We need 60,000 carriers a year for the wet cloth of a floor robot. The carrier sits for good on the flat underside of the water tank and spreads its water into the cloth, which holds by hook-and-loop so that the user can peel it off for washing.

Heights are from the floor and positions from the robot's centre, y rearward. The tank is of ABS. Its underside is at z 5, 249 wide, with a rear radius of 149.5. It has blind holes 4.5 deep: 4.1 round at (90, 68), a 4.1 × 5.1 slot along x at (−90, 68), and 4.8 round at (±35, 125). Water leaves through 1.2 mm holes at (±25, 70) and (±70, 85). The cloth is 3 thick and lies on the floor. The tank's front slopes down rearward at 30° and reaches z 5 at y 58; nothing rigid may stand below that line. Drag is at most 5 N.

Between tank and cloth there are 2 mm, so this is a flat 2 mm plate. I choose moulded ABS: it bonds to the tank, stands constant wetting and brings its pegs with it.

The outline stays 0.6 mm inside a radius of 150 and a width of 250, so it doesn't stand out past the tank. The front edge is bevelled at 30° to carry on the tank's slope and not catch on a sill.

Four pegs, 4 mm in diameter and 4 mm high, leave 0.5 mm above their ends, so the plate seats on its face. The right front peg locates it, the left one stops it turning, and the rear two stand clear. A 0.4 mm chamfer helps them in. The 5 N of drag is trivial for them.

Under each water hole the plate has a 7 mm opening. It can't cover the 1.2 mm hole, and it wets a larger spot of cloth.

The smooth underside alone can't hold the cloth, as its loops find nothing there to catch on. So the plate gets two centred strips of waterproof self-adhesive hook tape, 16 mm wide and at most 1 mm thick. The front one spans 240 mm from y 64 to 80, in lengths of 90, 40 and 90 mm, with a 10 mm gap at each of the two openings at x ±25. The rear one is 140 mm long, from y 115 to 131. That is 360 × 16 mm, or 58 cm², so the 5 N of drag puts less than 0.1 N on each cm², which hook-and-loop holds many times over. The hooks sink into the cloth. The tape reaches down to z 2, and stays above the line of the tank's slope, which is at about z 1.6 where the front strip begins.

The model, in build123d:

```python
"""Mop plate."""

import math
from build123d import *

DRAFT = 1
CUT = Mode.SUBTRACT


def both(*points):
    """The points, and then their twins on the left side."""
    return [*points, *((-x, *rest) for x, *rest in points)]


FLOOR_Z = 11  # ground clearance
TANK_R = 150
TANK_X = 125
TANK_Y = 47.4
TANK_Z = 5
SKID_ANGLE, MOP_Y = 30, 58.8
CLOTH_T = 3
MOP_PEGS, SEEP_HOLES = both((90, 68), (35, 125)), both((25, 70), (70, 85))
PEG_D = 4


def pad(x0, x1, y0, y1, r=0):
    with BuildSketch() as sketch:
        with Locations(((x0 + x1) / 2, (y0 + y1) / 2)):
            RectangleRounded(abs(x1 - x0), abs(y1 - y0), r) if r else Rectangle(abs(x1 - x0), abs(y1 - y0))
    return sketch.sketch


def discs(d, *at):
    with BuildSketch() as sketch:
        with Locations(*(at or [(0, 0)])):
            Circle(d / 2)
    return sketch.sketch


def outline(*points, r=0):
    clockwise = sum((b[0] - a[0]) * (b[1] + a[1]) for a, b in zip(points, points[1:] + points[:1])) > 0
    with BuildSketch() as sketch:
        Polygon(*(points[::-1] if clockwise else points), align=None)
        if r:
            fillet(sketch.vertices(), r)
    return sketch.sketch


def drafted(sketch, start, end, angle=DRAFT, axis="Z", r=0):
    """The sketch, which lies at start along the axis, run to end; it narrows on the way by the draft angle, and r rounds that end.
    Along X the sketch's axes are y and z, along Y they are x and z."""
    plane, way = {"X": (Plane.YZ, 1), "Y": (Plane.XZ, -1), "Z": (Plane.XY, 1)}[axis]
    plane, solids = plane.offset(way * start), []
    run = plane.z_dir * way * (end - start)
    for face in sketch.faces():
        solid = Solid.extrude(plane * face, run)
        if angle:
            sides = [f for f in solid.faces() if abs(f.normal_at().dot(plane.z_dir)) < 0.5]
            solid = solid.draft(sides, Plane(plane.origin, z_dir=run), angle)
        if r:
            solid = solid.fillet(r, solid.edges().group_by(Axis(plane.origin, run))[-1])
        solids.append(solid)
    return solids[0] if len(solids) == 1 else Part(solids)


def pull(sketch, start, end, angle=DRAFT, axis="Z", mode=Mode.ADD, within=None, r=0):
    """A drafted extrusion, added to the piece that is being built or cut from it."""
    solids = drafted(sketch, start, end, angle, axis, r).solids()
    add([part for solid in solids for part in ((solid & within).solids() if within else [solid])], mode=mode)


def pierce(sketch, start, end, axis="Z"):
    pull(sketch, start, end, 0, axis, CUT)


def tank_outline(inset=0, front=TANK_Y):
    with BuildSketch() as sketch:
        Circle(TANK_R - inset)
        add(pad(-TANK_X + inset, TANK_X - inset, front + inset, 200), mode=Mode.INTERSECT)
        fillet(sketch.vertices(), 5 - inset)
    return sketch.sketch


def skid(inset=0):
    """The wedge under the tank's front, which lifts the mop over a sill."""
    z = lambda y: FLOOR_Z + 0.2 + inset / math.cos(math.radians(SKID_ANGLE)) - (y - TANK_Y) * math.tan(math.radians(SKID_ANGLE))
    return drafted(outline((40, z(40)), (70, z(70)), (40, z(70))), -TANK_R, TANK_R, 0, "X")


with BuildPart() as plate:
    pull(tank_outline(0.6, MOP_Y), TANK_Z, CLOTH_T)  # hook tape for the cloth is stuck on its underside
    add(skid(), mode=CUT)
    pull(discs(PEG_D, *MOP_PEGS), TANK_Z, TANK_Z + 4, 0)
    chamfer(plate.edges().group_by(Axis.Z)[-1], 0.4)
    pierce(discs(7, *SEEP_HOLES), CLOTH_T, TANK_Z)

result = plate.part
```
